A cargo robot's 13 kg battery is pushed in from the rear, by feel and often in the dark. Its runners slide in two steel channels. One guide at each channel's mouth has to catch a runner that arrives off line.

Measured from the robot's middle plane, the channel's end and the top of the cross bearer:

- The channel's inner wall stands 131 mm from the middle, 0.8 mm outside the runner's edge; its floor is 2 mm above the bearer.
- The bearer is a 20 mm steel tube, centred under the channel's end.
- The hull's end frame begins 61 mm behind the channel's end. Its opening reaches 155 mm from the middle, with its sill level with the channel's floor. Its corners are rounded to 16 mm, so the sill is flat only out to 139 mm.
- Catch a pack that is 20 mm off to the side, and lead it in without a step.
- Carry half the pack's weight, 64 N, at the guide's free end.
- 400 a year, outdoors.

The runner needs a floor to slide on and a wall to push it inward, and an angle section gives both. I saw it from 20 by 20 by 2 mm S235 angle, the channel's own wall thickness, so the floors lie level and the walls meet. It is welded to the bearer.

The guide is cut square, which leaves a wedge of up to 7 mm between its floor and the channel's for the runner to bridge, and is set 25° outward. Over 57 mm it opens the way by 57 × sin 25° = 24 mm, which by itself covers the 20 mm asked for and brings its wall to the edge of the hull's opening. The opening's 16 mm corners would spoil this: with the pack 20 mm off, the runner's edge is 150 mm from the middle, where such a corner stands 4.6 mm above the sill, so the runner would have to climb it. I have therefore asked the end frame's designer for a radius of 4 mm at the lower corners of the opening and of its gasket, which keeps the sill flat out to 151 mm. Until the frame is changed, a pack more than 9 mm off still meets a step there. The length is close to the most that fits: the turned floor leg's corner ends about 1 mm before the end frame.

It stands out some 50 mm beyond the bearer. An angle that is free at its end also bends sideways, which leaves it a section modulus of 155 mm³. With 64 N at the tip the bending stress is 3,200 N mm / 155 mm³ = 21 MPa, so a hard shove with the pack does no harm.

The model, in CadQuery, holds only the guide:

```python
"""Battery guide. A straight length of angle, drawn along z with its outer corner on the z axis.

z = 0 is the end at the channel's mouth; the 25° outward are given when it is welded on.
"""

import cadquery as cq

CHANNEL_WALL = 2
GUIDE_W = 20
GUIDE_L = 57

t = CHANNEL_WALL
guide = (
    cq.Workplane("XY")
    .polyline([(0, 0), (GUIDE_W, 0), (GUIDE_W, t), (t, t), (t, GUIDE_W), (0, GUIDE_W)])
    .close()
    .extrude(GUIDE_L)
)

result = guide
```
